Front end of an underwater gripper, 300 m, 25 a year. It carries two jaws and seals the rod that works them. Datum: the wrist's front face, on the axis.

Behind it, the wrist has a 32 mm bore 8.5 deep, then M30 x 1 for 9 mm. A 22 mm motor's face lies 20 behind, with an M16 x 1 nose 4.4 long; its 14 mm end reaches to 12 behind. Ahead, a 12 mm rod slides, its seals moving from 1 behind to 18 ahead.

The jaws turn on 6 mm cross pins, 30 ahead, 17 above and below the axis. The upper jaw is two stacks, 16.6 thick, centred 17.5 left and right; the lower is one such stack in the middle. The jaws swing back to 6.7 mm behind the pins. Keep within 7.5 mm of the pins, and 12 mm sideways at the lower one. The rod pulls up to 1,500 N, shared by both pins. Add a 14 x 3 mm zinc washer on an M4 screw.

Nearly everything here is concentric, so the head is turned from aluminium bar, and only the lugs and the zinc's seat are milled. A 12 mm bore guides and seals the rod over its whole stroke. Behind, a 31.9 mm land with an O-ring and an M30 x 1 thread enter the wrist, and the 16 mm mouth takes the motor's nose.

The upper pin sits in one lug 17.8 mm wide, between that jaw's two stacks. The lower pin sits in two lugs 3.4 mm thick, astride the single stack. All leave 0.3 mm of play. Of 750 N on the lower pin, each thin lug takes 375: on 6 x 3.4 mm that is 18 MPa.

The lugs stand on a 46 mm flange, as they reach past the 40 mm body. Their outer corners overhang the flange too, to 26.4 mm from the axis, so the head needs 55 mm bar. Pin holes are reamed in line to 5.97 mm for a press fit. The zinc's tapped hole is blind and stops 2.9 mm short of the rod's bore.

The part in build123d (millimetres):

```python
"""Jaw head. Z points ahead and Y up, from the middle between the jaw pins: the wrist's front face lies at Z = -30."""

from build123d import *

PITCH = {2: 0.4, 3: 0.5, 4: 0.7, 5: 0.8, 6: 1, 8: 1.25}  # ISO coarse threads
FINE = 1  # pitch of the M30 and M16 threads
GROOVE = {1.5: (1.25, 2), 2: (1.5, 2.65), 2.5: (2, 3.15)}  # O-ring cord: depth from the bore, width
PLAY = 0.1  # taken off every spigot
EDGE_BREAK = 0.3  # on turned edges that a hand meets
RUN_OUT = 2  # plain length at the end of a fine thread
ANODE_D = 14
ANODE_T = 3
ANODE_WELL, ANODE_THREAD = ANODE_D + 0.5, 7.5
SIDES = (-1, 1)  # below, above the axis
YELLOW_T = 12
ARM_D = 40
WRIST_Z = (-122, -109, -30)
WRIST_SEAT = 32
WRIST_THREAD = 30
HEAD_TAIL = -50
SCREW_NOSE = 16
PUSH_D = 12
PUSH_Z = (-42, -19, 6)
JAW_ANODE_Z = -20.5
PIVOT = 17
PIN_D = 6
LUG_R = 6.5
HEAD_FACE = -7
FINGER_X = 17.5
LEVER_T = 2.28
JAW_PLAY = 0.3
PIN_SEAT = PIN_D - 0.03
LUG_SPAN = 24


def spot(at, way, across=None):
    return Plane(origin=at, x_dir=across, z_dir=way).location


def around(d, z, angles):
    return [Rot(0, 0, a) * spot((d / 2, 0, z), (1, 0, 0), (0, 1, 0)) for a in angles]


def sunk(spots, depth):
    return [s * Pos(0, 0, -depth) for s in spots]


JAW_ANODE = around(ARM_D - ANODE_T, JAW_ANODE_Z, [0])
FINGER_STACK = YELLOW_T + 2 * LEVER_T


def corner_treated(sketch, points):
    """Rounds ("R4") or chamfers ("C1") the corners that say so."""
    for x, y, how in (p for p in points if len(p) > 2):
        corner = sketch.vertices().sort_by_distance((x, y, 0))[0]
        (fillet if how[0] == "R" else chamfer)(corner, float(how[1:]))


def outline(points, plane=Plane.XY):
    with BuildSketch(plane) as shape:
        Polygon(*[p[:2] for p in points], align=None)
        corner_treated(shape, points)
    return shape.sketch


def half_section(points):
    """Corners as (diameter, z), to be revolved about Z."""
    return outline([(p[0] / 2, *p[1:]) for p in points], Plane.XZ)


def rounded(points, r):
    return [(*p, f"R{r}") for p in points]


def ring(bore, d, z0, z1, mode=Mode.ADD):
    revolve(half_section([(bore, z0), (d, z0), (d, z1), (bore, z1)]), mode=mode)


def groove(seat, z, cord):
    depth, width = GROOVE[cord]
    ring(seat - 2 * depth, seat + 1, z, z + width, Mode.SUBTRACT)


def drilled(spots, d, depth):
    with Locations(*spots):
        Cylinder(d / 2, depth, align=(Align.CENTER, Align.CENTER, Align.MAX), mode=Mode.SUBTRACT)


def tapped(spots, size, depth, pitch=None):
    """A blind thread, with its core hole three pitches deeper."""
    pitch = pitch or PITCH[size]
    drilled(spots, size, depth)
    drilled(spots, size - pitch, depth + 3 * pitch)


def anode_seat(spots):
    """A spot face, left bare, and the thread for an anode's screw."""
    drilled(sunk(spots, -ANODE_T), ANODE_WELL, ANODE_T)
    tapped(spots, 4, ANODE_THREAD)


HEAD_FLANGE, LUG_ROUND = 46, 6
LUG_SPANS = [(PIVOT, JAW_PLAY + FINGER_STACK / 2 - FINGER_X, FINGER_X - FINGER_STACK / 2 - JAW_PLAY),
             (-PIVOT, FINGER_STACK / 2 + JAW_PLAY, LUG_SPAN / 2), (-PIVOT, -LUG_SPAN / 2, -FINGER_STACK / 2 - JAW_PLAY)]  # y, from x, to x

z, land, root = WRIST_Z[2], WRIST_SEAT - PLAY, WRIST_THREAD - 1.5
with BuildPart() as head:
    revolve(half_section([(PUSH_D, HEAD_FACE, "C0.3"), (HEAD_FLANGE, HEAD_FACE), (HEAD_FLANGE, HEAD_FACE - 4, f"C{EDGE_BREAK}"), (ARM_D, HEAD_FACE - 4), (ARM_D, z, "C1"), (land, z), (land, z - 8, "C0.4"),
                          (root, z - 8), (root, z - 10), (WRIST_THREAD, z - 10), (WRIST_THREAD, z - 16, "C0.7"), (26, z - 16), (26, HEAD_TAIL, "C0.5"), (SCREW_NOSE, HEAD_TAIL),
                          (SCREW_NOSE, PUSH_Z[0] - RUN_OUT), (SCREW_NOSE - FINE, PUSH_Z[0] - RUN_OUT), (SCREW_NOSE - FINE, PUSH_Z[0]), (PUSH_D, PUSH_Z[0], "C0.8")]))
    groove(WRIST_SEAT, z - 5, 1.5)
    for y, x0, x1 in LUG_SPANS:
        lug = [(y - LUG_R, HEAD_FACE), (y + LUG_R, HEAD_FACE), *rounded([(y + LUG_R, LUG_R), (y - LUG_R, LUG_R)], LUG_ROUND)]
        extrude(outline(lug, Plane.YZ.offset(x0)), x1 - x0, dir=(1, 0, 0))
    drilled([spot((ARM_D / 2, s * PIVOT, 0), (1, 0, 0)) for s in SIDES], PIN_SEAT, ARM_D)
    anode_seat(JAW_ANODE)

result = head.part
```
